- 60,000 a year, twelve to a servo motor.
- Closes the mouth of a wound stator slot, so that no wire can reach the rotor or the bare edges of the steel.
- Datum: shaft axis and the slot's centre line. The mouth is 2.4 wide.
- Behind the mouth lie the two lips of the slot's insulating liner, 0.25 thick, flush with the mouth's edges. Their outer faces are at radius 20.35.
- Between the liner's sides the slot is 5.6 wide at that radius, and widens outwards.
- The liner is 77.5 long.
- The winding presses on it from outside; every tenth of thickness takes room from the copper.
- Creepage from wire to steel: at least 1.8 mm.
- Pushed in endwise after winding, then varnished with it. About 125 °C.

Creepage sets the width. A strip 5.2 wide laps each lip by (5.2 − 2.4) / 2 = 1.4 mm. Round its edge and over the lip's end, the path from wire to steel is 0.35 + 1.4 + 0.25 = 2.0 mm. It still leaves about 0.2 mm on each side to the liner, so it slides in.

A flat strip of aramid-faced polyester film, 0.35 thick, is enough, because the lips carry it on both sides of a mouth only 2.4 wide. It is die-cut with no folds. Its 77.5 mm length matches the liner, so the closure runs as far as the insulation does. The winding's varnish fixes it, and no notch or tab is needed.

CAD program (CadQuery, mm):

```python
"""Slot wedge."""

import cadquery as cq

SHEETS = 210
SHEET = 0.35
STACK = SHEETS * SHEET
SHOE_BACK = 20.1
LINER, WEDGE, WEDGE_WIDTH = 0.25, 0.35, 5.2  # the wedge laps the liner's lips: 2 mm of creepage from wire to iron
FORMER_BASE = 2
COIL_FROM = SHOE_BACK + LINER + WEDGE
LINER_LENGTH = STACK + 2 * FORMER_BASE

wedge = (
    cq.Workplane("XY")
    .center(COIL_FROM - WEDGE / 2, 0)
    .rect(WEDGE, WEDGE_WIDTH)
    .extrude(LINER_LENGTH)
)

result = wedge
```
